This is the middle one of three nested shafts in a robot's forearm. It takes the wrist's bend drive from a gear at the elbow to a bevel pinion in the wrist. Positions x are along the forearm from the elbow's axis.
- Rear gear: 30 bore from x 164 to 192, shrunk on, with a 5 x 5 x 18 key.
- Ball bearing 30 x 55 x 13 from x 192 to 205. It places the tube endwise.
- Bevel pinion: 30 socket from x 1,054 forward, with a keyway for the same key, 32 long. It must slide on blind at assembly.
- Outside: another tube, 38 bore, from x 208 to 995.
- Inside: an 18 shaft with a 19.7 bush on it.
- Peak torque 33 N m, top speed 2,350 rpm.
- 3,000 a year.

The neighbours leave a ring between 20 and 38 mm. I use drawn C45 tube, 34 outside and 20 inside, so that only the ends need turning and the middle keeps its drawn skin with 2 mm of air.

Between its supports, about 870 apart, the bare tube would whirl near 6,300 rpm, well above its top speed. The rear end is ground to a press seat for gear and bearing, up to a shoulder at x 205. The front end is 29.96, to slide into the pinion, and enters it by 30 mm.

Each key seat is 3 deep and leaves only 2 mm of wall. Taken as a tube of 24 x 20 all round, that still sees just 24 MPa in shear. The key bears with 2.2 kN on 26 mm², or 85 MPa.

CAD program (build123d, mm):

```python
"""J5 drive tube. Its z is the position x along the forearm, from the elbow's axis; the key seats face this program's +X."""

import math
from collections import namedtuple
from build123d import *

PLAY = 0.02  # a side, off the spigots that centre a joint
TIGHT = 0.006  # a side, on press seats
KEY, KEY_LENGTH, KEY_DEPTH = 5, 18, 3  # DIN 6885
Seat = namedtuple("Seat", "side kind centre inner outer floor top")  # a bore, boss, groove, ring, chamfer, ramp or round face, cut from top to floor
Pad = namedtuple("Pad", "side centre size floor top corner", defaults=(10,))  # a milled flat
SKETCH_PLANES = {"X": Plane.YZ, "Y": Plane.XZ, "Z": Plane.XY}


def point(axis, level, u=0, v=0):
    return Vector({"X": (level, u, v), "Y": (u, level, v), "Z": (u, v, level)}[axis[-1]])


def way(side):
    return point(side, -1 if side[0] == "-" else 1) if isinstance(side, str) else side


def corners_of(size, centre=(0, 0), *radius):
    return [(centre[0] + a * size[0] / 2, centre[1] + b * size[1] / 2, *radius) for a, b in ((-1, -1), (1, -1), (1, 1), (-1, 1))]


def rounded(corners):
    """An outline's bends: where each begins, its middle if it is an arc, and where it ends."""
    bends = []
    for k, corner in enumerate(corners):
        here, size = Vector(corner[:2]), corner[2] if len(corner) > 2 else 0
        back, ahead = ((Vector(corners[j % len(corners)][:2]) - here).normalized() for j in (k - 1, k + 1))
        half = math.radians(back.get_angle(ahead)) / 2
        run = size / math.tan(half) if size > 0 else -size
        middle = here + (back + ahead).normalized() * (size / math.sin(half) - size) if size > 0 else None
        bends.append((here + back * run, middle, here + ahead * run))
    return bends


def oblong(size, centre=(0, 0), radius=0):
    return rounded(corners_of(size, centre, radius))


def sketch(bends, plane=Plane.XY):
    with BuildSketch(plane) as drawn:
        with BuildLine():
            for (start, middle, end), (following, _, _) in zip(bends, bends[1:] + bends[:1]):
                if middle is not None:
                    ThreePointArc(start, middle, end)
                elif (end - start).length > 1e-6:
                    Line(start, end)
                if (following - end).length > 1e-6:
                    Line(end, following)
        make_face()
    return drawn.sketch


def slab(axis, bends, start, end, edge=0, draft=0, mode=Mode.ADD):
    """An outline extruded along an axis. edge rounds the far rim, or (near, far) both."""
    plane, along = SKETCH_PLANES[axis], point(axis, math.copysign(1, end - start))
    with BuildPart() as body:
        extrude(sketch(bends, plane.offset(plane.z_dir.dot(point(axis, start)))), amount=abs(end - start), dir=along)
        if draft:
            walls = [face for face in body.faces() if abs(face.normal_at().dot(along)) < 0.5]
            add(body.solid().draft(walls, Plane(point(axis, start), z_dir=along), draft), mode=Mode.REPLACE)
        for rim, radius in zip((0, -1), edge if isinstance(edge, tuple) else (0, edge)):
            if radius:
                fillet(body.faces().sort_by(Axis((0, 0, 0), along))[rim].edges(), radius)
    add(body.part, mode=mode)


def turned(profile, axis="Z", centre=(0, 0), mode=Mode.ADD):
    origin, along, out = point(axis, 0, *centre), point(axis, 1), point(axis, 0, -1, 0)
    revolve(sketch(rounded(profile), Plane(origin, x_dir=out, z_dir=out.cross(along))), Axis(origin, along), mode=mode)


def barrel(radius, start, end, axis="Z", centre=(0, 0), bore=0, edge=0, mode=Mode.ADD):
    turned([(bore, start), (radius, start), (radius, end, edge), (bore, end)], axis, centre, mode)


def machine(cuts):
    """Takes seats, flats and holes out of the piece being built."""
    bits, threads = [], []
    for cut in cuts:
        if isinstance(cut, Seat) and cut.kind in ("chamfer", "ramp"):
            (near, low), (far, high) = ((cut.inner + k * (cut.outer - cut.inner), cut.floor + k * (cut.top - cut.floor)) for k in (-1, 2 if cut.kind == "chamfer" else 1))
            turned([(near, low), (far, high), (near, high)], cut.side[1], cut.centre, Mode.SUBTRACT)
        elif isinstance(cut, Seat):
            barrel(cut.outer, cut.floor, cut.top, cut.side[1], cut.centre, bore=cut.inner * (cut.kind in ("boss", "ring")), mode=Mode.SUBTRACT)
        elif isinstance(cut, Pad):
            slab(cut.side[1], oblong(cut.size, cut.centre, cut.corner), cut.floor, cut.top, mode=Mode.SUBTRACT)
        else:
            mouth = Plane(cut.at, z_dir=-way(cut.side))
            (threads if cut.kind == "flat" else bits).append(Solid.make_cylinder((cut.d - cut.pitch) / 2, cut.depth, mouth))
            threads += [Solid.make_cylinder(cut.d / 2, cut.thread, mouth)] if cut.thread else []
    for tools in (threads, bits):
        if tools:
            add(tools, mode=Mode.SUBTRACT)


EDGE = -0.5  # lead-in chamfer


def key_seat(radius, level):
    return Pad("+X", (0, level), (KEY, KEY_LENGTH), radius - KEY_DEPTH, radius + 0.1, KEY / 2)


J5_TUBE = [(10, 167, EDGE), (15 + TIGHT, 167, -1), (15 + TIGHT, 205), (17, 205), (17, 1050), (15 - PLAY, 1050), (15 - PLAY, 1084, -1), (10, 1084, EDGE)]
KEY_SEATS = {"J4": (25, (221, 981)), "J5": (15, (180, 1071)), "J6": (7.5, (140, 1100))}  # radius, middles


def shaft_key_seats(joint):
    radius, middles = KEY_SEATS[joint]
    return [key_seat(radius, level) for level in middles]


profile = J5_TUBE
cuts = shaft_key_seats("J5")

with BuildPart() as part:
    turned(profile)
    machine(cuts)

result = part.part
```
